This is the tray that a serving robot holds out to guests, 150 a year. It carries 10 kg: a table stove 310 by 270 mm and, beside it, a rice bowl 118 mm across. Both stand on a loose sheet of stainless steel, 447 by 347 and 0.5 thick, that lies on the tray's floor. Guests also lean on its front with 200 N. Soup gets spilt, and there are electronics straight below, so nothing may leak through.

It lies on a flat, rigid support, 420 wide and 328 deep, covered with adhesive foam. From the support's centre, the figure's body begins 180 mm behind, and the tray shouldn't reach more than 220 mm ahead or 250 to either side. Two small grips, 110 mm long, get bonded to the outsides of its side walls. It's wiped down all day and is on show.

Spills decide the form: one tub without a single hole, held by the foam alone. Vacuum forming in a hollow tool makes that from ABS sheet at little tool cost, and it is then trimmed and painted.

ABS softens from about 90 °C, and the thin steel sheet spreads the stove's heat but doesn't keep it out. The stove's underside must stay below 70 °C: before the tray goes out to guests, measure it with the stove at full heat on the steel sheet in the mounted tray, until the heat no longer rises. If it gets hotter than that, stop, and put a heatproof insulating mat under the stove. The foam below the tray holds the heat in, so a mat only helps so far: measure again with it in place, on the steel sheet beneath it, until the heat no longer rises. If the sheet doesn't stay below 70 °C either, the tray needs a stove with a cooler base.

Stove and bowl need 428 mm side by side. The tray is 464 by 364 outside, and inside its rounded edges the floor is flat over about 448 by 348. That also leaves 39 mm for fingers ahead of the stove and behind it.

The walls stand 34 mm high and lean out by 2 degrees, so the tub leaves its tool. Outside, the upright corners have a radius of 12 and the floor's edge 7, which the sheet can follow. Inside, that leaves about 8 and 3.3, which a cloth can still wipe.

The support carries the floor directly. The tray overhangs it by 22 mm at each side and 27 at the front, so a wall of 3.7 mm is enough.

CAD program (CadQuery, mm):

```python
"""Tray. A tub without holes, so that what is spilt stays in it.

The origin is in the middle of the floor's underside, and -Y is ahead. It lies 9 mm ahead of the support's centre,
so that the tray's rear stays 7 mm clear of the figure's body.
"""

import math
import cadquery as cq

TRAY_W = 464
TRAY_D = 364
TRAY_H = 34
TRAY_WALL = 3.7
TRAY_DRAFT = 2
TRAY_CORNER = 12
TRAY_EDGE = 7


def tray_body(wall=0.0, beyond=0.0):
    lean = math.tan(math.radians(TRAY_DRAFT))
    sections = []
    for z in (wall, TRAY_H + beyond):
        less = wall + (TRAY_H - z) * lean
        section = (
            cq.Sketch()
            .rect(TRAY_W - 2 * less, TRAY_D - 2 * less)
            .vertices()
            .fillet(TRAY_CORNER - less)
        )
        sections.append(section.moved(cq.Location(cq.Vector(0, 0, z))))
    return (
        cq.Workplane("XY")
        .placeSketch(*sections)
        .loft(ruled=True)
        .faces("<Z")
        .edges()
        .fillet(TRAY_EDGE - wall)
    )


result = tray_body().cut(tray_body(TRAY_WALL, 1))
```
